Design the upper cover of a palm-sized quadcopter, 100,000 a year; it also holds battery and camera. Datum: floor under the rotor centre; x left, y rearward, z up; mm.

- Chassis barbs, 2.2 wide, reach out to x ±15.85 at y -23.7 and y 24, undersides near z 11.5. The bay walls behind them end at x ±15.1.
- Seam with the body rises from z 11.7 at y -34 to z 20.5 at y 32.6.
- Battery: 27.6 wide, top z 20.6, slides out rearward. Its latch barb, 6 wide, rear face y 19.15, top z 25.3, must hold a 10 N pull. Thumb access to the latch: y 21 to 29.
- Camera: 8 square block, tilted 22° down, lens axis through (0, -43.9, 9.7), back 7.3 behind the chin's face. Squeeze the foam on its back from 2 to 1.25.
- Arm spines pass the seam at y ±12.3 to ±18.3.
- Two dark PC eyes, glued in from inside, fill openings in the nose at x ±5.4 to ±9.9, y -38.2 to -31.5.

Flat facets in 1 mm red ABS give the cover its shape, and it is injection moulded. Four tabs, 5 mm wide and 0.9 mm thick, hang inside and spring over the chassis barbs. The front windows are 2.4 mm wide and locate the canopy; the rear ones are 2.8 mm, so that the two pairs do not fight over length. These windows face sideways and cost two side actions, one a side.

The rear notch is 11.6 mm deep and opens from 17.6 to 25 mm, which bares the thumb pad. In front of it a lip, 8 mm wide and 1.3 mm thick, hangs to z 24.5 and overlaps the latch's barb by 0.8 mm.

Two long ribs run 0.3 mm over the battery, with 20° ramps at their rear ends to lead it in. In the nose, two hooked ribs stand 0.1 mm over the camera and 0.2 mm behind it, while a finger between them presses the foam.

The model, in build123d:

```python
"""Canopy."""

from functools import cache
from math import cos, radians, sin, tan
from build123d import *

WALL = 1.0
DRAFT = 0.6  # sides of the spine notches, degrees
PLAY = 0.1
ROTOR = 50.5  # from the middle, in x and in y
DECK_Z = 10.2
RIDGE, BROW, NOSE = (0, -30, 29.3), (11.9, -29, 25.9), (0, -45.9, 15.6)
FRONT_CORNER, REAR_CORNER = (20.2, -34, 12.1), (19.2, 32.6, 22.0)
RIM_FRONT_Z, RIM_REAR_Z, RIM_NOSE_RISE, BEAK_Z, BEAK_SLOPE = 11.7, 20.5, 0.18, 15.4, 0.43
NOTCH_Y, NOTCH_FRONT_HALF, NOTCH_REAR_HALF = 21, 8.8, 12.5
EYE = [(9.9, -31.5), (7.2, -32.9), (5.4, -38.2), (9.5, -33.7)]
FRONT_TAB_Y, REAR_TAB_Y, TAB_W, TAB_T, TAB_FOOT_Z, TAB_GAP = -23.7, 24, 5, 0.9, 10.4, 0.15
TAB_PLAYS = {FRONT_TAB_Y: 0.1, REAR_TAB_Y: 0.3}  # fore and aft
BARB_W = 2.2
BARB_Z = 11.45
BARB_H = 1.45
LIP_HALF, LIP_T, LIP_Z = 4, 1.3, 24.5  # the battery's catch
GUIDE_X, GUIDE_PLAY, GUIDE_END, GUIDE_RAMP = 12.4, 0.3, 30.3, 20  # ribs over the battery, and their lead-in in degrees
CHIN = (6.4, -41.5, 3.7)
CHIN_TILT = 22
LENS_Z = 9.7
CAMERA_W = 8
CAMERA_BACK = 7.3
CAMERA_FOAM, CAMERA_FOAM_FITTED, CAMERA_STOP, CAMERA_HOOK_X = (5, 6, 2), 1.25, 0.2, 2.9  # the stop stands this far behind the block
SPINE_ANGLE = 49
SPINE_TIP_Z, SPINE_FALL = 26.3, {1: 0.155, -1: 0.24}  # its top at the motor's axis, and its fall toward the body
FOOT_Y0 = 12.3
FOOT_Y1 = 18.3
CASE_FRONT = -16
CASE_TOP = 20.6
TUNNEL_X, TUNNEL_T = 13.95, 1.15
TAB_X = TUNNEL_X + TUNNEL_T + TAB_GAP
SIDES = (1, -1)


def level(z):
    return Plane.XY.offset(z)


def anticlockwise(points):
    area = sum(a[0] * b[1] - a[1] * b[0] for a, b in zip(points, [*points[1:], points[0]]))
    return points if area > 0 else points[::-1]


def outline(points, plane=Plane.XY):
    with BuildSketch(plane) as sketch:
        Polygon(*anticlockwise(points), align=None)
    return sketch.sketch


def oblong(x0, x1, y0, y1, z):
    return outline([(x0, y0), (x1, y0), (x1, y1), (x0, y1)], level(z))


def both_sides(points):
    return points + [(-x, y) for x, y in reversed(points) if x]


def facet(a, b, c, inside):
    """The plane through three corners, facing away from a point inside."""
    a = Vector(a)
    normal = (Vector(b) - a).cross(Vector(c) - a)
    return Plane(a, z_dir=normal if normal.dot(a - Vector(inside)) > 0 else -normal)


def height(plane, x, y):
    n, o = plane.z_dir, plane.origin
    return o.Z - (n.X * (x - o.X) + n.Y * (y - o.Y)) / n.Z


def faceted(planes, inset, rear):
    """The symmetric solid that lies inset behind all these planes."""
    with BuildPart() as solid:
        extrude(oblong(0, 30, -60, rear, -10), 50)
        for plane in planes:
            split(bisect_by=plane.offset(-inset), keep=Keep.BOTTOM)
        mirror(about=Plane.YZ)
    return solid.part


def bar(points, top, depth):
    """A sloping bar, which cuts a spine's notch: its outline seen from above, drafted, between its top plane and depth under it."""
    heights = [height(top, *p) for p in points]
    with BuildPart() as member:
        extrude(outline(points, level(min(heights) - depth - 1)), max(heights) - min(heights) + depth + 2, taper=DRAFT)
        split(bisect_by=top, keep=Keep.BOTTOM)
        split(bisect_by=Plane(top.origin - (0, 0, depth), z_dir=top.z_dir), keep=Keep.TOP)
    return member.part


def rim_z(y):
    """Height of the canopy's lower edge along the body's side."""
    return RIM_FRONT_Z + (RIM_REAR_Z - RIM_FRONT_Z) * (y - FRONT_CORNER[1]) / (REAR_CORNER[1] - FRONT_CORNER[1])


def chin_y(z):
    return CHIN[1] - (z - CHIN[2]) * tan(radians(CHIN_TILT))


LENS = Plane((0, chin_y(LENS_Z), LENS_Z), x_dir=(1, 0, 0), z_dir=(0, -cos(radians(CHIN_TILT)), -sin(radians(CHIN_TILT))))


def behind_lens(up, depth):
    """y and z of a point in the front camera's frame."""
    point = LENS.from_local_coords((0, up, -depth))
    return point.Y, point.Z


@cache
def canopy_form(inset=0, rear=REAR_CORNER[1]):
    skirt_foot = Vector(REAR_CORNER) + (0.05, 0, -2)
    corners = [(RIDGE, BROW, REAR_CORNER), (BROW, REAR_CORNER, FRONT_CORNER), (RIDGE, BROW, NOSE),
               (BROW, FRONT_CORNER, NOSE), (REAR_CORNER, FRONT_CORNER, skirt_foot)]
    return faceted([facet(*c, inside=(0, 0, 15)) for c in corners], inset, rear)


@cache
def over_rim():
    """All that lies above the seam between the canopy and the black body."""
    corner = FRONT_CORNER[1]
    with BuildPart() as room:
        extrude(outline([(60, rim_z(60)), (corner, RIM_FRONT_Z), (-70, RIM_FRONT_Z + (corner + 70) * RIM_NOSE_RISE), (-70, 60), (60, 60)], Plane.YZ), 50, both=True)
        extrude(outline(both_sides([(0, BEAK_Z), (10, BEAK_Z - 10 * BEAK_SLOPE)]), Plane.XZ.offset(40)), 20, mode=Mode.SUBTRACT)
    return room.part


def spine_way(end):
    """From the motor toward the body."""
    return Vector(-cos(radians(SPINE_ANGLE)), -end * sin(radians(SPINE_ANGLE)))


def spine_top(end, under=0):
    return Plane((ROTOR, end * ROTOR, SPINE_TIP_Z - under), z_dir=spine_way(end) * SPINE_FALL[end] + Vector(0, 0, 1))


def lead_in(y, z, size, way, up, half):
    """The wedge that bevels an edge which runs across at y and z; way and up point into the piece."""
    return extrude(outline([(y - way * size[0], z + 2 * up * size[1]), (y + 2 * way * size[0], z - up * size[1]), (y - way * size[0], z - up * size[1])], Plane.YZ), half, both=True, mode=Mode.PRIVATE)


def spine_notches():
    """Where the spines pass under the canopy's edge."""
    with BuildPart() as notches:
        for end in SIDES:
            add(bar([(17.3, end * (FOOT_Y0 - 0.5)), (22, end * (FOOT_Y0 - 0.5)), (22, end * (FOOT_Y1 + 0.6)), (17.3, end * (FOOT_Y1 + 0.6))], spine_top(end, -0.15), 6))
        mirror(about=Plane.YZ)
    return notches.part


def tab_windows(length):
    halves = [(y, BARB_W / 2 + play) for y, play in TAB_PLAYS.items()]
    return [extrude(oblong(TAB_X - 0.45, TAB_X - 0.45 + length, y - half, y + half, BARB_Z), BARB_H, mode=Mode.PRIVATE) for y, half in halves]


def camera_room(over, behind):
    """All that lies under and before the front camera's block, with this much room over and behind it."""
    top = CAMERA_W / 2 + over
    return extrude(outline([(-10, -20), (10, -20), (10, top), (-10, top)], LENS.offset(-CAMERA_BACK - behind)), 15, mode=Mode.PRIVATE)


with BuildPart() as canopy:
    add(canopy_form() & over_rim())
    add(canopy_form(WALL, 40), mode=Mode.SUBTRACT)
    add(spine_notches(), mode=Mode.SUBTRACT)
    extrude(outline(both_sides([(NOTCH_FRONT_HALF, NOTCH_Y), (NOTCH_REAR_HALF, REAR_CORNER[1]), (NOTCH_REAR_HALF, 35)]), level(CASE_TOP)), 15, mode=Mode.SUBTRACT)
    split(bisect_by=Plane.YZ)
    extrude(outline(EYE, level(DECK_Z)), 20, mode=Mode.SUBTRACT)
    # Latch tabs, a rib over the battery and the lip that its latch catches
    guide_z = CASE_TOP + GUIDE_PLAY
    ribs = [oblong(TAB_X, TAB_X + TAB_T, y - TAB_W / 2, y + TAB_W / 2, TAB_FOOT_Z) for y in TAB_PLAYS]
    ribs += [oblong(GUIDE_X, GUIDE_X + 0.9, CASE_FRONT + 4, GUIDE_END, guide_z), oblong(-0.5, LIP_HALF, NOTCH_Y - 0.15 - LIP_T, NOTCH_Y - 0.15, LIP_Z)]
    ramp = lead_in(GUIDE_END, guide_z, (1 / tan(radians(GUIDE_RAMP)), 1), -1, 1, TUNNEL_X)
    for rib in ribs:
        add((extrude(rib, 18, taper=-0.5, mode=Mode.PRIVATE) & canopy_form(WALL / 2)) - ramp)
    add(tab_windows(2), mode=Mode.SUBTRACT)
    # A hooked rib on each side shuts the front camera into its cradle, and a finger between them presses on its foam
    for x, over, behind in ((CAMERA_HOOK_X, PLAY, CAMERA_STOP), (-0.45, CAMERA_W, CAMERA_FOAM_FITTED)):
        foot = behind_lens(-CAMERA_FOAM[1] / 2, CAMERA_BACK + behind)
        rib = extrude(oblong(x, x + 0.9, NOSE[1], foot[0] + 1.4, foot[1]), 20, taper=-0.5, mode=Mode.PRIVATE)
        add((rib & canopy_form(WALL / 2)) - camera_room(over, behind))
    mirror(about=Plane.YZ)

result = canopy.part
```
